- Closes the electrical cabinet on a moving machine bridge, against metal dust. It is lifted off by hand for service.
- Datum: middle of the cabinet's floor; x along its length, z up.
- The tray below has end walls with outer faces at x = ±230. A rubber seal on their edges measures 359 mm across and 319.5 mm high, reaches x = ±232 and wants 1 mm of squeeze on each side and on top.
- Tray lips: M4 threads at x = ±170, z = 17, on both long sides.
- Air outlet: filter for an 80 mm fan, on one long side at x = −120, z = 240; opening 72 mm, M4 screws on a 71.5 mm square.
- Earth stud: M8 on the same side at x = 150, z = 200.
- 40 a year.

The tray already has both end walls, so the cover needs only three faces: a U of 1.52 mm DC01, laser-cut and folded twice. It weighs about 5.5 kg, which one person lifts off easily.

Its outside is 360 mm wide and 320 high. Inside, that leaves 357 and 318.5 mm, which squeezes the seal by 1 mm on each side and on top. The bends have an inner radius of 1.9 mm, which the seal's rounded corners follow.

At 466 mm it overhangs each end wall by 3 mm and so covers the seal's full width. The sides end 6 mm above the floor's level and can't rub on what lies below.

Four 4.5 mm holes meet the tray's threads. The 72 mm outlet, its four screw holes and the 9 mm earth hole are cut in the flat, before folding. Paint is masked round the earth stud.

The model, in CadQuery:

```python
"""Cabinet cover."""

import cadquery as cq

THIN = 1.52
CLEAR = {3: 3.4, 4: 4.5, 5: 5.5, 6: 6.6, 8: 9, 10: 11, 12: 13.5}
CABINET = (460, 360, 320)
CABINET_LIP = 26
COVER_FIXINGS = (-170, 170)
OUTLET_AT = (-120, 240)
AIR_HOLE = 72
FAN_SCREWS = [(x * 71.5 / 2, y * 71.5 / 2) for x in (-1, 1) for y in (-1, 1)]
COVER_EAVES = 3
COVER_EARTH = (150, 200)


def bend_radius(t):
    return 1.25 * t


def make_cabinet_cover():
    (long, wide, high), t = CABINET, THIN
    length = long + 2 * COVER_EAVES
    base = cq.Workplane("XY", origin=(0, 0, 6))
    inside = (
        base.box(length, wide - 2 * t, high - t - 6, centered=(True, True, False))
        .edges("|X and >Z")
        .fillet(bend_radius(t))
    )
    cover = (
        base.box(length, wide, high - 6, centered=(True, True, False))
        .edges("|X and >Z")
        .fillet(bend_radius(t) + t)
        .cut(inside)
    )

    side = cq.Workplane("XZ", origin=(0, wide / 2, 0))
    fixings = side.pushPoints([(x, CABINET_LIP - 9) for x in COVER_FIXINGS]).circle(CLEAR[4] / 2).extrude(wide)
    earth = side.pushPoints([COVER_EARTH]).circle(CLEAR[8] / 2).extrude(t)
    outlet = side.pushPoints([OUTLET_AT]).circle(AIR_HOLE / 2).extrude(t)
    screws = (
        side.pushPoints([(OUTLET_AT[0] + x, OUTLET_AT[1] + z) for x, z in FAN_SCREWS])
        .circle(CLEAR[4] / 2)
        .extrude(t)
    )
    return cover.cut(fixings).cut(earth).cut(outlet).cut(screws)


result = make_cabinet_cover()
```
